Our quadcopter lands on two level carbon tubes, 18 mm across, open at both ends. Each end needs a foot that takes the shock, grips the ground and closes the tube.

In the worst landing, 1 m/s, a foot takes about 435 N. The tube itself then bends by about 3 mm. Half-way along it sits a plastic clamp, 23 mm across and coaxial with the tube, which must not strike firm ground. The clamp ends 187 mm from the tube's end.

The feet drag over concrete, wet grass and gravel, in sun and frost. They have to stay on when the aircraft slides along its tubes, but crews should be able to replace a worn one by hand. The yearly need is 480.

I make the foot as a thick rubber cap, pressed in EPDM, which bears weather and frost.

Its diameter follows from the clamp. At 33 mm the foot holds the 23 mm clamp 5 mm off the ground. The tube's bending takes 3 mm of that, so the rubber may give 2 mm. There are about 7.5 mm of it under the tube; I expect it to give between 1 and 1.5 mm, to be tested.

A 17 mm bore, 37 mm deep, stretches 6 % over the tube. That grip needs no glue, and a worn foot can be twisted off. The closed end is 5 mm thick, so the tube's cut edge does not punch through, and a 7 mm radius lets it ride over stones.

Toward the clamp the last 18 mm taper to a 2 mm lip. That saves rubber, and the taper and straight bore let the foot leave a two-part mould.

The model, in FreeCAD:

```python
"""Skid foot."""

import FreeCAD as App
import Part
from FreeCAD import Vector

SHOE_D, SHOE_L, SHOE_END, SHOE_BORE, SHOE_NOSE = 33, 42, 5, 17, 18

r, bore = SHOE_D / 2, SHOE_BORE / 2
shoulder = SHOE_L - SHOE_NOSE

# Body with its rounded bottom edge
body = Part.makeCylinder(r, shoulder)
body = body.makeFillet(7, [e for e in body.Edges if abs(e.CenterOfMass.z) < 1e-6])

# Tapered nose
nose = Part.makeCone(r, bore + 2, SHOE_NOSE, Vector(0, 0, shoulder))

# Blind bore, open at the top
hole = Part.makeCylinder(bore, SHOE_L - SHOE_END + 1, Vector(0, 0, SHOE_END))

result = body.fuse(nose).cut(hole).removeSplitter()
Part.show(result)
```
